An electroporator's pumps and drives stand on this upright plate. Places are (x,z) in mm from mid-width and the bench.
- Walls: x ±298; floor: z 285.
- Chassis nuts, M4: x -235, 100, 235, z 299, 648.
- Pumps, 42 square: (-180,321), (-52,458), (180,321), M3 at x ±27.
- Cold block, 126 x 44: (87,462), its sink behind, 150 x 68, on M3 at ±70, ±16.5.
- M4 posts: (-169,601), (107,601), (-194,542.5), (-216.5,520), (-225,436), (194,440).
- Capping drive, M4: (51,541.2), (101,541.2); its carriage and live leaf, both 24 wide, pass through at x 76, z 547 to 592.
- Chamber holder, M3: (54,502), (98,502); live screw tips at (76,506), (76,513).
- Valve motor, boss 7: (-210,536), M3 ±8.5.
- M3 from the front: (-168,559), (-128,559), (-18,646), (0,646).
- Sensor: (140,532), M3 z ±15. Reader: (-70,560), M3 x ±12.
- Grommets, 10: (116,503), (-148,592), (±284,330). Earth, M4: (10,560).

Live means up to 3,000 V. 300 a year.

So many units share this plate that their places matter more than its strength. One flat plate of 6061-T6, 5 mm thick, puts all of them on one datum. A laser cuts the outline and windows; the small holes are drilled, tapped and reamed in a jig. Five millimetres give an M3 thread ten turns.

The plate is 594 x 372, 1 short of each wall and 3 above the floor.

The pump windows are 44 square, 1 clear all round, and the cold block's is 130 x 48, 2 clear. High voltage sets two more. The leaf's window is 48 wide, which leaves 12 on each side. A window of 28 x 36 behind the chamber holder keeps the plate at least 12 from the live screw tips. The cold block's sink misses that: its top edge, at z 496, shows through this window only 10.7 from the lower tip, which ends 1.5 in front of the plate. Before this is built, the live screws must change from M3 x 8 to M3 x 6, which draws their tips 2 further forward and leaves 12.0.

The valve motor is centred by its boss in a reamed 7.1 hole. The pegs and rest posts have close holes of 4.1 for M4, while the chassis screws get 4.5.

The part in FreeCAD (millimetres):

```python
"""Deck, lying on its back: y is the brief's z, and the front face is at z = 0."""

import FreeCAD as App
import Part
from FreeCAD import Vector

INNER = 298
DECK_T = 5
DECK_Z = (288, 660)
LOCK_W = 28
LOCK_X = INNER - LOCK_W / 2
HANDLE = (-90, 72, 585, 630)
TABS = (-169, 107)
TAB_Z = 601
PUMPS = [(-180, 321), (-52, 458), (180, 321)]
CUP = (-148, -122, 518)
SHELF_Z = 23
VALVE = (-210, 536)
SENSOR = (140, 522)
READER = (-70, 560)
PEGS = [(x, TAB_Z) for x in TABS]
RESTS = [(VALVE[0] + 16, VALVE[1] + 6.5), (VALVE[0] - 6.5, VALVE[1] - 16)]  # they also stop the valve drive
MAGNETS = [(-225, 436), (194, 440)]
COOLER = (87, 462)
COOLER_SIZE = (126, 44)
FIN_PITCH = 11
COOLER_WINDOW = (COOLER_SIZE[0] + 4, COOLER_SIZE[1] + 4, 4)
CHAMBER = (76, -98, 508)
CAP_Z = 44
CAP_H = 12
SPRING_L = 18
STEM_TOP = CAP_Z + CAP_H + SPRING_L + 4
GUIDE_L = 40
GUIDE_X = 25
CAP_PLATE_T = 12
LEAF_GAP = 1.2
LEAF_HALF = 12
CARRIAGE_Z = CHAMBER[2] + STEM_TOP + LEAF_GAP
HOLDER_Z = 502
CATCH_Z = 646
DECK_EARTH = (10, 560)
GROMMETS, DECK_PORTS = [(116, 503), (CUP[0], 592), (-LOCK_X, 330), (LOCK_X, 330)], [(SENSOR[0], SENSOR[1] + 10), READER]  # for cables
SIDES = (-1, 1)


def grid(dx, dy, about=(0, 0)):
    return sorted({(about[0] + i * dx, about[1] + j * dy) for i in SIDES for j in SIDES})


DECK_HOLES = [(x, z) for x in (-235, 100, 235) for z in (299, 648)]
UNDER_DECK = [p for pump in PUMPS for p in grid(27, 0, pump)] + grid(0, 15, DECK_PORTS[0]) + grid(12, 0, READER)
SINK_HOLES = grid(70, 1.5 * FIN_PITCH)
MOTOR_HOLES = grid(8.5, 0)
BRACKET_HOLES, CATCH_HOLES = grid(20, 0, (0, 18)), grid(9, 0, ((HANDLE[0] + HANDLE[1]) / 2, CATCH_Z))
HOLDER_HOLES = grid(22, 0)
CAP_PLATE_Z = CARRIAGE_Z - GUIDE_L
CAP_PLATE_HOLES = grid(GUIDE_X, 0, (CHAMBER[0], CAP_PLATE_Z - CAP_PLATE_T / 2))


def span(u0, u1, v0, v1, r):
    """A block through the deck's thickness, its upright edges rounded by r."""
    block = Part.makeBox(u1 - u0, v1 - v0, DECK_T, Vector(u0, v0, -DECK_T))
    return block.makeFillet(r, [e for e in block.Edges if e.BoundBox.ZLength > DECK_T / 2])


def rect(w, h, r, about):
    return span(about[0] - w / 2, about[0] + w / 2, about[1] - h / 2, about[1] + h / 2, r)


def rods(places, d):
    return [Part.makeCylinder(d / 2, DECK_T, Vector(u, v, -DECK_T)) for u, v in places]


def shifted(places, by):
    return [(u + by[0], v + by[1]) for u, v in places]


VALVE_SEAT = 7.1

deck = span(-INNER + 1, INNER - 1, *DECK_Z, 3)
windows = [rect(44, 44, 2, pump) for pump in PUMPS] + [rect(*COOLER_WINDOW, COOLER)]
windows += [rect(2 * LEAF_HALF + 24, GUIDE_L + 18, 4, (CHAMBER[0], CARRIAGE_Z - GUIDE_L / 2 + 7)), rect(28, 36, 4, (CHAMBER[0], HOLDER_Z + 8))]  # 12 clear of the live contacts
tapped = shifted(BRACKET_HOLES, (CUP[0], CUP[2] + SHELF_Z)) + shifted(HOLDER_HOLES, (CHAMBER[0], HOLDER_Z)) + CATCH_HOLES
holes = []
for places, d in ((DECK_HOLES + CAP_PLATE_HOLES + MAGNETS, 4.5), (PEGS + RESTS, 4.1), (UNDER_DECK + shifted(SINK_HOLES, COOLER) + shifted(MOTOR_HOLES, VALVE), 3.4), (tapped, 3),
                  ([DECK_EARTH], 4), ([VALVE], VALVE_SEAT), (DECK_PORTS, 8), (GROMMETS, 10)):
    holes += rods(places, d)

result = deck.cut(windows + holes)
Part.show(result)
```
